Two identical pieces of this kind surround a robot joint and pull two toothed flanges together.

- Datum: the flanges' common axis and tooth plane.
- Each flange has a Ø164 rim reaching 4.5 mm from the plane, then a 30° flank down to a Ø152 neck. One neck ends 11.5 mm from the plane, at a larger face. On the other side a PTFE ring lies 11.5 mm from the plane; it turns with the joint's housing, and the clamp must not touch it.
- A rubber cover band fits round the pair: Ø193 mm, flat for 8 mm either side of the plane, with 45° shoulders beyond.
- The closed pair must press the teeth together with at least 35 kN, to hold 738 N m in twist or bending.
- It must open on site with a hex key from the side, without moving the arm's cables.
- The surroundings are damp, but the band keeps off spray.
- 4,000 pieces a year.

A V-groove with 30° flanks turns a screw's pull round the ring into pressure on the teeth. Two M6 screws at 14 kN give 2π × 14 / (2 tan 36°) = 60 kN, friction included. The groove's root is Ø165, so only the flanks touch, and a 1.5 mm gap between the halves keeps them from meeting first.

Each half has a head pocket at one end and a thread at the other, so one piece serves both sides. The pocket's floor lies 22 mm from the split. There its inner end is √(80.8² + 22²) = 83.7 mm from the axis, just outside the groove's root at 82.5. Nearer than about 17 mm to the split, it would cut into the groove.

Beside the pocket about 220 mm² carries 14 kN, 64 MPa on average before bending. I choose forged 7075, whose grain follows the arch, in the T73 temper. In the stronger T6 temper it can crack under lasting tension in damp air, and the arm would fall. T73 resists such cracking and still yields only near 390 MPa. That too needs a test. The ring is 22 mm wide, which leaves 0.5 mm to the fixed face and to the turning ring, with 3 mm bevels for the band.

CAD program (FreeCAD, mm):

```python
"""Large half clamp, forged in aluminium 7075-T73. Two equal halves: each has a pocket for a head at one end and a thread at the other."""

import FreeCAD as App
import Part
from FreeCAD import Vector
from math import radians, tan

PITCH = {2: 0.4, 3: 0.5, 4: 0.7, 5: 0.8, 6: 1, 8: 1.25, 10: 1.5, 12: 1.75}
CLEAR = {2: 2.4, 3: 3.4, 4: 4.5, 5: 5.5, 6: 6.6, 8: 9, 10: 11, 12: 13.5}
BREAK = 0.3
FLANK = 30
BAND_T = 1.5
CLAMP_GAP = 1.5
CLAMP_ROOM = 0.5
CLAMP_BEVEL = 3

# Large
r, rim, neck = 98, 82, 76
lip, half = 4.5, 11.5
screw, grip, length, floor = 6, 22, 35, 1


def drawn(outline):
    """The face of a closed outline of (x, z) or (x, z, chamfer); it is the half section of a round piece."""
    nodes = []
    for before, here, after in zip(outline[-1:] + outline[:-1], outline, outline[1:] + outline[:1]):
        p = Vector(here[0], 0, here[1])
        if len(here) == 2:
            nodes.append(p)
            continue
        back = (Vector(before[0], 0, before[1]) - p).normalize()
        on = (Vector(after[0], 0, after[1]) - p).normalize()
        nodes += [p + back * here[2], p + on * here[2]]
    return Part.Face(Part.makePolygon(nodes + nodes[:1]))


def flank_z(radius):
    return lip + (rim - radius) * tan(radians(FLANK))


def clamp_outline():
    side, inner, root = half - CLAMP_ROOM, neck + CLAMP_ROOM, rim + CLAMP_ROOM
    outer = r - BAND_T
    return [(inner, -side, BREAK), (outer, -side, CLAMP_BEVEL), (outer, side, CLAMP_BEVEL), (inner, side, BREAK),
            (inner, flank_z(inner), BREAK), (root, flank_z(root)), (root, -flank_z(root)), (inner, -flank_z(inner), BREAK)]


def hole(x, d, depth):
    return Part.makeCylinder(d / 2, depth, Vector(x, 0, 0), Vector(0, 1, 0))


x = rim + CLAMP_ROOM + CLEAR[screw] / 2 + 1

# Pocket for the head: a slot centred on r, with a rounded floor
far = 2 * r - x
slot = Part.Wire([
    Part.LineSegment(Vector(x, grip, -screw), Vector(far, grip, -screw)).toShape(),
    Part.Arc(Vector(far, grip, -screw), Vector(far + screw, grip, 0), Vector(far, grip, screw)).toShape(),
    Part.LineSegment(Vector(far, grip, screw), Vector(x, grip, screw)).toShape(),
    Part.Arc(Vector(x, grip, screw), Vector(x - screw, grip, 0), Vector(x, grip, -screw)).toShape(),
])
pocket = Part.Face(slot).extrude(Vector(0, r, 0))
pocket = pocket.makeFillet(floor, [e for e in pocket.Edges if e.CenterOfMass.y < grip + 0.01])

clamp = drawn(clamp_outline()).revolve(Vector(0, 0, 0), Vector(0, 0, 1), 180)
clamp = clamp.common(Part.makeBox(2 * r, r, 2 * half, Vector(-r, CLAMP_GAP / 2, -half)))
clamp = clamp.cut(hole(x, CLEAR[screw], r))
clamp = clamp.cut(pocket)
clamp = clamp.cut(hole(-x, screw, length - grip + 2))
clamp = clamp.cut(hole(-x, screw - PITCH[screw], length - grip + 4))

result = clamp.removeSplitter()
Part.show(result)
```
